Lead-acid batteries of 2.5 kg each lie in a moulded PC-ABS tray, with 1 to 1.6 mm of play to the ribs around them. The pack is shipped in any attitude, even standing on end, so each battery must be kept from creeping across the floor. Your part joins the two. The battery's underside is a flat ABS face, 94 x 151 mm, with edges rounded by 2 mm; the tray's floor is flat beneath it. Whatever you add in height is taken from the foam above the battery, so keep it well under half a millimetre. The worst steady load is the battery's weight, 25 N, along the floor. Use is at 0 to 40 °C, for up to five years. There are four batteries in a pack and 40,000 packs a year: 160,000 pieces.

A 25 N load along a flat joint with almost no height to spare calls for adhesive film. I use PET with adhesive on both faces, 0.1 mm thick, so the foam above hardly notices it.

The piece is 50 x 100 mm. That gives 25 N / 5,000 mm² = 0.005 MPa in shear, a low stress for a bond that must hold for years. It also leaves 22 mm free at each long edge of the battery and 25.5 mm at each end, so a piece laid a few millimetres out of place still lies wholly under the flat face.

A steel-rule die cuts it from the roll. The corners have a 1 mm radius, which suits the bent rule and lifts less easily than a sharp corner when the liner is peeled.

The part in CadQuery (millimetres):

```python
"""Battery tape."""

import cadquery as cq

LABEL_R = 1
TAPE = (50, 100, 0.1)  # double-sided, under each battery


def sheet(length, width, thickness):
    return (
        cq.Workplane("XY")
        .rect(length, width)
        .extrude(thickness)
        .edges("|Z")
        .fillet(LABEL_R)
    )


result = sheet(*TAPE)
```
